Inside a narrow instrument tower, one removable carrier holds mains supply and controller apart. Datum: the supply's mounting plane, x to the right; y from the tower's rear; z from the carrier's mid height.

- Supply on the left, 0.48 kg: M3 holes 78 × 66 apart, centred at y 120.
- Controller on the right, its board's back at x 8: holes 150 × 90 apart about y 134, and two at (126, -34) and (142, 34).
- Front upright's face at y 232: M4 threads at x 16, z ±55.
- Rear bracket's face at x 0, from the rear upright at y 17.2 to y 38.2: M4 threads at y 31.2, z ±40.
- Mains cord clip at (216.5, -50.5); M4 earth stud at (209, -33).
- Leads pass 65 mm above and below mid height.
- It must come out to the right, and bond both uprights to earth.
- Folded work strays by up to 0.5 mm. 30 a year.

A single sheet can carry the supply on one face and the controller on the other, and then it also screens one from the other. I use 1.2 mm galvanised steel, laser-cut, because its zinc conducts under the screws and needs no paint to be masked.

There is only one bend, a 24 mm flange at the front that seats on the upright. A second flange would have to match the distance between the uprights, which folding can't promise. The rear end instead laps flat on its bracket, with slots that give 1 mm each way, and stops 7 mm short of the rear upright.

The sheet is 122 mm high, inside the leads' 130 mm. The controller's six holes are 4.2 mm for pressed-in standoffs, and the clip's hole takes a pressed-in nut. The flange's holes are 5 mm for M4, since they lie beyond the bend.

The model, in FreeCAD:

```python
"""Tray. Holds the supply on its left and the controller on its right, and draws out to the right. Origin: left face, rear panel, mid height."""

import math

import FreeCAD as App
import Part
from FreeCAD import Vector

LEFT = Vector(-1, 0, 0)
FRONT = Vector(0, 1, 0)


def around(centre, across, along):
    return [(centre[0] + i * across / 2, centre[1] + j * along / 2) for j in (-1, 1) for i in (-1, 1)]


def spaced(count, pitch, middle=0):
    return [middle + (k - (count - 1) / 2) * pitch for k in range(count)]


def at_x(x, points):
    return [(x, y, z) for y, z in points]


CLEARANCE = {2: 2.4, 2.5: 2.9, 3: 3.4, 4: 4.5, 5: 5.5, 6: 6.6}
CLINCH_HOLE = {3: 4.2, 4: 5.4}
FOLD_HOLE = 4
SHEET, BEND_R = 1.2, 1.5
SHELL_L = 242
REAR_T, FRONT_T = 16, 10
TRAY_X, TRAY_Z, TRAY_H, TRAY_FLANGE = 6, 170, 122, 24
TRAY_SPAN = (SHEET + REAR_T, SHELL_L - FRONT_T)  # its flange seats on the front upright; its rear end laps on a bracket, with slots
TRAY_END_GAP = 7
TRAY_SLOT = 2
LAP_SCREWS = [(TRAY_SPAN[0] + 14, z) for z in spaced(2, 80, TRAY_Z)]
TRAY_SCREWS = [(22, z) for z in spaced(2, 110, TRAY_Z)]
SUPPLY_AT = (120, TRAY_Z)
SUPPLY_PITCH = (78, 66)
SUPPLY_SCREWS = around(SUPPLY_AT, *SUPPLY_PITCH)
CORD_CLIP_AT = (216.5, 119.5)
EARTH_AT = (209, 137)
CONTROLLER_AT = (134, TRAY_Z)
CONTROLLER_HOLES = around((0, 0), 150, 90) + [(-8, -34), (8, 34)]
CONTROLLER_POSTS = [(CONTROLLER_AT[0] + u, CONTROLLER_AT[1] + v) for u, v in CONTROLLER_HOLES]


def folded(rear, front, flange, thickness, radius, z):
    """The section of a sheet that runs along y from rear to front and folds to x = flange, bent at the given inside radius."""
    outer = radius + thickness
    cx, cy = outer, front - outer
    k = math.sqrt(0.5)
    a, b = Vector(0, rear, z), Vector(0, cy, z)
    c, d = Vector(cx, front, z), Vector(flange, front, z)
    e, f = Vector(flange, front - thickness, z), Vector(cx, front - thickness, z)
    g, h = Vector(thickness, cy, z), Vector(thickness, rear, z)
    return Part.Face(Part.Wire([
        Part.LineSegment(a, b).toShape(),
        Part.Arc(b, Vector(cx - outer * k, cy + outer * k, z), c).toShape(),
        Part.LineSegment(c, d).toShape(),
        Part.LineSegment(d, e).toShape(),
        Part.LineSegment(e, f).toShape(),
        Part.Arc(f, Vector(cx - radius * k, cy + radius * k, z), g).toShape(),
        Part.LineSegment(g, h).toShape(),
        Part.LineSegment(h, a).toShape(),
    ]))


def holes(points, way, d, depth):
    """Plain holes that start on a face which looks along way."""
    return [Part.makeCylinder(d / 2, depth, Vector(*p), way * -1) for p in points]


def slots(points, length, width, depth):
    """Slots along y that start on the left face."""
    r, s = width / 2, (length - width) / 2
    tools = []
    for y, z in points:
        a, b = Vector(0, y - s, z - r), Vector(0, y + s, z - r)
        c, d = Vector(0, y + s, z + r), Vector(0, y - s, z + r)
        wire = Part.Wire([
            Part.LineSegment(a, b).toShape(),
            Part.Arc(b, Vector(0, y + s + r, z), c).toShape(),
            Part.LineSegment(c, d).toShape(),
            Part.Arc(d, Vector(0, y - s - r, z), a).toShape(),
        ])
        tools.append(Part.Face(wire).extrude(Vector(depth, 0, 0)))
    return tools


def lowered(points, z):
    """Points (u, v), with v measured from the level z; here that is the tray's mid height."""
    return [(u, v - z) for u, v in points]


rear, front = TRAY_SPAN[0] + TRAY_END_GAP, TRAY_SPAN[1]
tray = folded(rear, front, TRAY_FLANGE, SHEET, BEND_R, -TRAY_H / 2).extrude(Vector(0, 0, TRAY_H))
cuts = holes([(x - TRAY_X, TRAY_SPAN[1], z - TRAY_Z) for x, z in TRAY_SCREWS], FRONT, FOLD_HOLE + 1, SHEET)
cuts += slots(lowered(LAP_SCREWS, TRAY_Z), CLEARANCE[4] + TRAY_SLOT, CLEARANCE[4], SHEET)
cuts += holes(at_x(0, lowered(SUPPLY_SCREWS, TRAY_Z)), LEFT, CLEARANCE[3], SHEET)
cuts += holes(at_x(0, lowered(CONTROLLER_POSTS + [CORD_CLIP_AT], TRAY_Z)), LEFT, CLINCH_HOLE[3], SHEET)
cuts += holes(at_x(0, lowered([EARTH_AT], TRAY_Z)), LEFT, 4, SHEET)

result = tray.cut(cuts)
Part.show(result)
```
